A moulded HDPE spray tank with 3 mm walls needs a threaded opening for filling by hand. It goes on a sloping shoulder, where a 41 mm hole is cut and the wall is flat over a circle of 53 mm. The wall's outer face is z = 0, and z points out.

The cap has an M48 x 2 internal thread. Its skirt comes down to z = 8, and its flat rubber seal, 36 mm inside and 48.8 mm outside, presses at z = 22. A strainer hangs in the opening: its rim is 40 mm across and 1.5 mm thick, its body 35 mm across.

Pesticide must not leak at the joint with the tank, even when the aircraft tips over. The tank is vented, so pressure stays about 0.02 bar. 150 a year.

The joint with the tank matters most, and HDPE takes glue badly. I make the neck of HDPE too and spin weld it. That calls for a round piece, which a lathe makes without a mould at 150 a year.

A 40.6 mm spigot sits in the hole through the 3 mm wall, and a flange 52 mm across and 3 mm thick gives the weld its face. It just fits the flat of the shoulder.

The hole is 41 mm, which leaves the spigot 0.2 mm all round to spin. At a full 41 mm it would have no play, and would rub and melt there before the flange meets the wall.

The neck stands 22 mm high, with the M48 x 2 thread on its upper 15 mm. Below that the diameter drops to 45 mm, so the thread has a clean end. The wall there is 4.5 mm.

The bore is 36 mm and lets the strainer through. A recess at the top, 40.2 mm wide and 1.5 mm deep, takes the strainer's rim flush with the neck, so the cap's seal presses on both. The top edge is chamfered 1 mm to start the cap.

The model, in CadQuery:

```python
"""Filler neck."""

import cadquery as cq

TANK_WALL = 3
FILLER_D = 48
FILLER_H = 22
FILLER_BORE = 36
FILLER_FLANGE = 52
FILLER_FLANGE_T = 3
FILLER_SPIGOT = 40.6  # spins freely in the tank's 41 mm hole while the flange is welded
FILLER_RELIEF_D = 45
FILLER_THREAD_Z = 7.15
STRAINER_D = 40
STRAINER_RIM = 1.5


def half_section(points):
    """A turned piece's outline as (radius, height) points."""
    return cq.Workplane("XZ").polyline(points).close()


FILLER_OUTSIDE = [(FILLER_SPIGOT / 2, -TANK_WALL), (FILLER_SPIGOT / 2, 0), (FILLER_FLANGE / 2, 0), (FILLER_FLANGE / 2, FILLER_FLANGE_T), (FILLER_D / 2, FILLER_FLANGE_T), (FILLER_D / 2, FILLER_H - 1), (FILLER_D / 2 - 1, FILLER_H)]
FILLER_INSIDE = [(STRAINER_D / 2 + 0.1, FILLER_H), (STRAINER_D / 2 + 0.1, FILLER_H - STRAINER_RIM), (FILLER_BORE / 2, FILLER_H - STRAINER_RIM), (FILLER_BORE / 2, -TANK_WALL)]

neck = half_section(FILLER_OUTSIDE + FILLER_INSIDE).revolve(360, (0, 0, 0), (0, 1, 0))

# thread relief
relief = (
    cq.Workplane("XY")
    .workplane(offset=FILLER_FLANGE_T)
    .circle(FILLER_D)
    .circle(FILLER_RELIEF_D / 2)
    .extrude(FILLER_THREAD_Z - FILLER_FLANGE_T)
)

result = neck.cut(relief)
```
